- Stationary ring of a sealed ball bearing that aligns itself in its housing.
- Datum: bearing centre, z along the axis, both sides alike.
- Housing: two half seats of a 52 mm sphere, which reach from z = 3.5 to 7.5 on each side. ISO 9628 sets the width at 15 mm.
- Nine 7.938 mm balls run on a 39 mm pitch circle; radial play 0.05 mm in all, half of it at this ring.
- A cage turns inside, up to radius 20.9, and reaches z = 5.2.
- Each seal is a stack: steel 0.3 mm, rubber 0.85 mm squeezed to 0.68, steel cover 0.3 mm. The layers are up to 45.8 mm across, and inside radius 21.7 they are dished 0.75 mm outward to clear the cage. The cover's rim can be spread outward into this ring after fitting.
- Duty: 1.5 kN at 500 rpm for 20,000 h, peaks of 3 kN, or 600 N along the axis.
- Yearly need: 50,000.

Rolling contact for 20,000 h calls for hardened bearing steel. The ring is forged in 100Cr6, turned from both sides, hardened, and ground on faces, sphere and raceway. The raceway is then honed.

The raceway radius is 4.13 mm, 52% of the ball diameter. Its bottom lies at radius 23.48, leaving 2.5 mm of steel under the sphere. Shoulders at radius 21.7 carry thrust and clear the cage by 0.8 mm.

On each side a recess of radius 23, with its floor at z = 4.9, centres the rubber within 0.1 mm. A groove 0.5 mm deeper takes the cover's curled rim. Its outer flank slopes at 45°, so spreading the rim also presses the stack down. The groove leaves 1.6 mm of wall at its thinnest, and it is cut while the steel is soft.

The model, in CadQuery:

```python
"""Outer ring."""

import cadquery as cq
from math import asin, cos, sin, sqrt

SPHERE_R, RING_HALF, RING_CHAMFER = 26, 7.5, 0.3
SHOULDER_R = 21.7
BALL_D = 7.938
PITCH_R = 19.5
GROOVE_R, RADIAL_PLAY = 4.13, 0.05  # the honed raceways are gauged, and balls in steps of 0.002 set the play within 0.005
GROOVE_SHIFT = GROOVE_R - BALL_D / 2 - RADIAL_PLAY / 4
MOUTH_R = 23
SEAL_FLOOR = 4.9
FLOOR_ROUND = 0.2
CURL_R, CURL_TOP, COVER_BEND = 23.4, 7.1, 0.6
CATCH_R, CATCH_W = 23.5, 1  # the groove for the curl
CATCH_Z = CURL_TOP + CURL_R - CATCH_R - COVER_BEND * (2 - sqrt(2))  # its 45 degree flank holds the curl down

# the chamfers run from the end faces to the sphere
face_r = sqrt(SPHERE_R**2 - RING_HALF**2) - RING_CHAMFER
sphere_angle = asin(RING_HALF / SPHERE_R) - RING_CHAMFER / SPHERE_R
sphere_x, sphere_z = SPHERE_R * cos(sphere_angle), SPHERE_R * sin(sphere_angle)

ring = (
    cq.Workplane("XZ")
    .moveTo(SHOULDER_R, -RING_HALF)
    .lineTo(face_r, -RING_HALF)
    .lineTo(sphere_x, -sphere_z)
    .threePointArc((SPHERE_R, 0), (sphere_x, sphere_z))
    .lineTo(face_r, RING_HALF)
    .lineTo(SHOULDER_R, RING_HALF)
    .close()
    .revolve(360, (0, 0, 0), (0, 1, 0))
)

recess = (  # for the seals
    cq.Workplane("XZ")
    .moveTo(0, SEAL_FLOOR)
    .lineTo(MOUTH_R - FLOOR_ROUND, SEAL_FLOOR)
    .tangentArcPoint((FLOOR_ROUND, FLOOR_ROUND))
    .lineTo(MOUTH_R, CATCH_Z - CATCH_W)
    .lineTo(CATCH_R, CATCH_Z - CATCH_W)
    .lineTo(CATCH_R, CATCH_Z)
    .lineTo(MOUTH_R, CATCH_Z + CATCH_R - MOUTH_R)
    .lineTo(MOUTH_R, RING_HALF)
    .lineTo(0, RING_HALF)
    .close()
    .revolve(360, (0, 0, 0), (0, 1, 0))
)

raceway = (
    cq.Workplane("XZ")
    .moveTo(PITCH_R - GROOVE_SHIFT, 0)
    .circle(GROOVE_R)
    .revolve(360, (0, 0, 0), (0, 1, 0))
)

result = ring.cut(recess).cut(recess.mirror("XY")).cut(raceway)
```
